- Job: the frame of a micro servo, holding motor, position sensor and gear pin in line. Heights are from the mounting plane, lengths from mid-case.
- Top case meets it at −2.2 (10.4 mm wide inside), bottom cover at −14.5, where four ribs of its own enter by 0.4 mm to locate it. Outline 22.8 × 11.8; four 1.2 mm screws pass at (±10.2, ±4.7).
- Motor at +6.05: 10 mm round with 8 mm flats, front at −5.6, nose 4 mm. Goes in from below.
- Potentiometer at −5.5: 9.2 mm body, front at −5.8; 2.1 mm bush up to −3.6; 1.4 mm peg at −8.7; ear seated at −8.4, 1.2 mm screw at (−0.55, +3.2). Also from below.
- Gear pin at +0.5: 1.2 mm, from −7.2 upward; its upper end stands in a blind seat in the top case.
- Gears: undersides at −4.3 (9.3 mm wheel on the pin) and −3.1 (10 mm wheel on the potentiometer's shaft), 0.1 mm float.
- Circuit board: upper face at −13.1.
- Lead grommet: notch 5 × 2.4 mm, centred on the lower seam at the potentiometer end.
- 3,000 a year; tooling shared with servos sold alone.

Gear centres depend on three seats, so all three belong in one piece. A 1 mm deck divides the case: gears lie in a well above it, and the motor and potentiometer go in from below. Everything then opens along one direction of draw, which suits moulding in PA6.

The motor pocket is drafted, but its last 2.8 mm is straight. Six crush ribs there stand 0.1 mm into the can and centre it without a close moulding tolerance. The potentiometer's bush is pressed into a hole 0.03 mm smaller, because its shaft is also a gear axis.

Between the two pockets a web remains. It takes the pin in a blind hole 2.8 mm deep, with 1.2 mm of floor, so the pin cannot drop through. The top case's seat keeps it from coming out upward.

Thrust faces rise from the deck to 0.1 mm under each gear. Four ribs, joined to the corner posts, stand 0.8 mm above the upper seam and locate the top case. A partition and two ribs carry the board.

The model, in FreeCAD:

```python
"""Middle case."""

import math
import FreeCAD as App
import Part
from FreeCAD import Vector

CASE_L, CASE_W, CASE_R = 22.8, 11.8, 1.2
Z_LOWER_SEAM = -14.5
Z_UPPER_SEAM = -2.2
SEAM = 0.15
WALL, GEAR_WALL, MIDDLE_WALL, INNER_R, POST_BLEND_R = 0.8, 0.7, 0.9, 0.3, 0.5
DRAFT, LONG_DRAFT = 1, 0.5  # degrees
PLAY = 0.1
LEAD_IN = 0.2
CRUSH, CRUSH_R = 0.1, 0.4  # how far the motor seat's crush ribs stand into the can, and their radius
CASE_SCREW_X, CASE_SCREW_Y = CASE_L / 2 - CASE_R, CASE_W / 2 - CASE_R
CASE_SCREW_D = 1.2
CASE_HOLE_D = 1.35
CASE_PILOT_D = 0.95
POST_R = 1.25
Z_DECK, Z_UNDER_DECK, Z_SEATS = -4.6, -5.6, -8.4  # gear deck, and the seats below it
CORING_D, CORING_X, CORING_Y = 2, 0, -3.2
RIB_T, RIB_IN, RIB_X = 0.7, 0.7, -7.2  # rib thickness, doubled for the two ribs that the board lies on, and how far in and where those two stand
PILOT_X, PILOT_IN, PILOT_H, PILOT_R = 8.5, 0.6, 0.8, 0.35  # ribs that locate the top case
CENTRES = [5.55, 6, 6, 6]  # centre distance of each gear pair, from the motor on
OUTPUT_X = -5.5
PIN_X = OUTPUT_X + CENTRES[3]
MOTOR_X = PIN_X + CENTRES[0]
COMPOUND = {1: (-4.3, 0.8, 2.7), 2: (-3.1, 1.2, 4.3), 3: (-1.5, 2.4, 6.9)}
END_FLOAT = 0.1
PIN_D = 1.2
Z_PIN = -7.2
PIN_BOSS_D = 2.6
THRUST_R, THRUST_ANGLE = 1.9, 240  # the deck's horseshoe under the second gear
MOTOR_D = 10
MOTOR_FLATS = 8
MOTOR_NOSE_D = 4
POT_D = 9.2
POT_BUSH_D = 2.1
POT_PEG_D = 1.4
POT_PEG_X = -3.2
POT_BUSH_GRIP = 0.03
EAR_REACH = 5.9
EAR_ANGLE = 33
POT_PILOT_L = 3.3
BOARD_T = 0.8
CORE_D = 1.2
Z_BOARD = Z_LOWER_SEAM + CORE_D / 2 + BOARD_T  # the lead's cores lie flat under the board, centred on the seam
NOTCH_W = 5
NOTCH_H = 2.4
UP = Vector(0, 0, 1)
DOWN = Vector(0, 0, -1)


def polar(radius, degrees):
    return radius * math.cos(math.radians(degrees)), radius * math.sin(math.radians(degrees))


def lean(height, degrees):
    """How far a drafted wall moves in over that height."""
    return height * math.tan(math.radians(degrees))


def case_corners(shape):
    """The shape and its mirror images in the other three corners."""
    pair = [shape, shape.mirror(Vector(), Vector(0, 1, 0))]
    return pair + [one.mirror(Vector(), Vector(1, 0, 0)) for one in pair]


def case_outline(inset, z):
    arcs = []
    for i, (x, y) in enumerate(((1, 1), (-1, 1), (-1, -1), (1, -1))):
        centre = Vector(x * CASE_SCREW_X, y * CASE_SCREW_Y, z)
        arcs.append(Part.makeCircle(CASE_R - inset, centre, UP, 90 * i, 90 * i + 90))
    edges = []
    for arc, following in zip(arcs, arcs[1:] + arcs[:1]):
        edges += [arc, Part.makeLine(arc.Vertexes[-1].Point, following.Vertexes[0].Point)]
    return Part.Wire(edges)


def drafted_box(length, width, amount, centre):
    """A box that narrows from the centre of its base, upwards or, with a negative amount, downwards."""
    x, y, inset = length / 2, width / 2, lean(abs(amount), LONG_DRAFT)
    box = Part.makeWedge(-x, 0, -y, inset - y, inset - x, x, abs(amount), y, y - inset, x - inset)
    box.rotate(Vector(), Vector(1, 0, 0), 90 if amount > 0 else -90)
    box.translate(centre)
    return box


def case_room(mouth, end, wall):
    """The drafted hollow of a case part from its open side, which leaves four corner posts for the screws."""
    deep = abs(end - mouth)
    room = drafted_box(CASE_L - 2 * wall, CASE_W - 2 * wall, -deep, Vector(0, 0, deep))
    post = Part.makeCone(POST_R + lean(deep, LONG_DRAFT), POST_R, deep, Vector(CASE_SCREW_X, CASE_SCREW_Y, 0))
    room = room.cut(case_corners(post))
    room = room.makeFillet(POST_BLEND_R, [e for e in room.Edges if INNER_R < e.CenterOfMass.z < deep - INNER_R])
    room = room.makeFillet(INNER_R, [e for e in room.Edges if e.CenterOfMass.z < 0.01])
    if mouth < end:
        room.rotate(Vector(), Vector(1, 0, 0), 180)
    room.translate(Vector(0, 0, end))
    return room


def countersunk_hole(point, direction, radius, sink_radius, length):
    sink = Part.makeCone(sink_radius, 0, sink_radius / math.tan(math.radians(82 / 2)), point, direction)
    return Part.makeCylinder(radius, length, point, direction).fuse(sink)


height, depth = Z_UPPER_SEAM - Z_LOWER_SEAM, Z_SEATS - Z_LOWER_SEAM
case = Part.makeLoft([
    case_outline(SEAM, Z_LOWER_SEAM),
    case_outline(lean(SEAM, LONG_DRAFT), Z_LOWER_SEAM + SEAM),
    case_outline(lean(height - SEAM, LONG_DRAFT), Z_UPPER_SEAM - SEAM),
    case_outline(lean(height, LONG_DRAFT) + SEAM, Z_UPPER_SEAM),
], True, True)

# Well for the first two stages, with four ribs that are joined to the posts and enter the top case as pilots
case = case.cut(case_room(Z_UPPER_SEAM, Z_DECK, GEAR_WALL))
pilot_y = CASE_W / 2 - GEAR_WALL - PLAY - PILOT_IN
rib = Part.makeBox(1.5 * RIB_T, CASE_W / 2 - WALL / 2 - pilot_y, Z_UPPER_SEAM - Z_DECK,
                   Vector(PILOT_X - RIB_T / 2, pilot_y, Z_DECK))
case = case.fuse(case_corners(rib)).removeSplitter()
# Each pilot's outer corner is rounded to clear the blend between the top case's post and wall
pilot = Part.makeBox(RIB_T, PILOT_IN, PILOT_H, Vector(PILOT_X - RIB_T / 2, pilot_y, Z_UPPER_SEAM))
pilot = pilot.makeFillet(PILOT_R, [max(pilot.Edges, key=lambda e: e.CenterOfMass.x + e.CenterOfMass.y)])
pilot = pilot.makeChamfer(LEAD_IN, [e for e in pilot.Edges if e.CenterOfMass.z > Z_UPPER_SEAM + PILOT_H - 0.01])
case = case.fuse(case_corners(pilot)).removeSplitter()

# Thrust faces of the first and second gears
boss = Part.makeCylinder(PIN_BOSS_D / 2, COMPOUND[1][0] - END_FLOAT - Z_DECK, Vector(PIN_X, 0, Z_DECK))
output = Vector(OUTPUT_X, 0, Z_DECK)
horseshoe = Part.makeCylinder(THRUST_R, COMPOUND[2][0] - END_FLOAT - Z_DECK, output, UP, THRUST_ANGLE)
horseshoe.rotate(output, UP, 180 - THRUST_ANGLE / 2)
case = case.fuse([boss, horseshoe]).removeSplitter()

# Room below, with corner posts and the lead-in of the potentiometer's seat
case = case.cut(case_room(Z_LOWER_SEAM, Z_SEATS, MIDDLE_WALL))
pot_seat = Vector(OUTPUT_X, 0, Z_SEATS)
case = case.cut(Part.makeCone(POT_D / 2 + PLAY + LEAD_IN, POT_D / 2, PLAY + LEAD_IN, pot_seat))
case = case.cut(Part.makeCylinder(POT_D / 2 + PLAY + LEAD_IN, INNER_R, pot_seat - Vector(0, 0, INNER_R)))

# A partition and two ribs for the board to lie on; the ribs run through the lead-in
z_ribs = Z_SEATS + LEAD_IN
partition_t = MIDDLE_WALL + 0.1
supports = [drafted_box(partition_t, CASE_W - WALL, Z_BOARD - z_ribs,
                        Vector(MOTOR_X - MOTOR_FLATS / 2 - partition_t / 2, 0, z_ribs))]
for side in (-1, 1):
    y = side * (CASE_W - MIDDLE_WALL - RIB_IN - WALL / 2) / 2
    supports.append(drafted_box(2 * RIB_T, MIDDLE_WALL + RIB_IN - WALL / 2, Z_BOARD - z_ribs, Vector(RIB_X, y, z_ribs)))
case = case.fuse(supports).removeSplitter()

# Motor pocket: drafted up to a straight seat with six crush ribs
more = PLAY + lean(depth, LONG_DRAFT)
motor = Vector(MOTOR_X, 0, Z_LOWER_SEAM)
pocket = Part.makeCone(MOTOR_D / 2 + more, MOTOR_D / 2 + PLAY, depth, motor)
case = case.cut(pocket.common(drafted_box(MOTOR_FLATS + 2 * more, 2 * MOTOR_D, depth, motor)))
seat_h = Z_UNDER_DECK - Z_SEATS
flats = MOTOR_FLATS + PLAY
seat = Part.makeCylinder(MOTOR_D / 2 + PLAY / 2, seat_h)
seat = seat.common(Part.makeBox(flats, 2 * MOTOR_D, seat_h, Vector(-flats / 2, -MOTOR_D, 0)))
crush_ribs = []
for reach, angles in ((MOTOR_D / 2, (45, 135, 225, 315)), (MOTOR_FLATS / 2, (0, 180))):
    for angle in angles:
        crush_rib = Part.makeCylinder(CRUSH_R, seat_h, Vector(reach + CRUSH_R - CRUSH, 0, 0))
        crush_ribs.append(crush_rib.rotated(Vector(), UP, angle))
seat = seat.cut(crush_ribs)
seat.translate(Vector(MOTOR_X, 0, Z_SEATS))
case = case.cut(seat)

# Potentiometer seat with its drafted way in between the ribs, the pilot hole for its screw and a cored pocket
case = case.cut(Part.makeCylinder(POT_D / 2 + PLAY, seat_h, pot_seat))
case = case.cut(Part.makeCone(POT_D / 2 + PLAY + lean(depth, LONG_DRAFT), POT_D / 2 + PLAY, depth,
                              Vector(OUTPUT_X, 0, Z_LOWER_SEAM)))
ear = pot_seat + Vector(*polar(EAR_REACH, EAR_ANGLE), 0)
case = case.cut(countersunk_hole(ear, UP, CASE_PILOT_D / 2, CASE_SCREW_D / 2, POT_PILOT_L))
case = case.cut(Part.makeCone(CORING_D / 2, CORING_D / 2 - lean(seat_h, DRAFT), seat_h,
                              Vector(CORING_X, CORING_Y, Z_SEATS)))

# Holes in the deck for the motor's nose, the potentiometer's bush and peg, and the centre pin
for x, diameter in ((MOTOR_X, MOTOR_NOSE_D + PLAY), (OUTPUT_X, POT_BUSH_D - POT_BUSH_GRIP), (OUTPUT_X + POT_PEG_X, POT_PEG_D + PLAY)):
    case = case.cut(countersunk_hole(Vector(x, 0, Z_UNDER_DECK), UP, diameter / 2, diameter / 2 + LEAD_IN,
                                     Z_UPPER_SEAM - Z_UNDER_DECK))
z_boss = COMPOUND[1][0] - END_FLOAT
case = case.cut(countersunk_hole(Vector(PIN_X, 0, z_boss), DOWN, PIN_D / 2, PIN_D / 2 + LEAD_IN, z_boss - Z_PIN))

# Drafted holes for the case screws
screw_hole = Part.makeCone(CASE_HOLE_D / 2 + lean(height, LONG_DRAFT), CASE_HOLE_D / 2, height,
                           Vector(CASE_SCREW_X, CASE_SCREW_Y, Z_LOWER_SEAM))
case = case.cut(case_corners(screw_hole))

# half of the grommet's notch
case = case.cut(Part.makeBox(4 * WALL, NOTCH_W, NOTCH_H,
                             Vector(-CASE_L / 2 - 2 * WALL, -NOTCH_W / 2, Z_LOWER_SEAM - NOTCH_H / 2)))

result = case.removeSplitter()
Part.show(result)
```
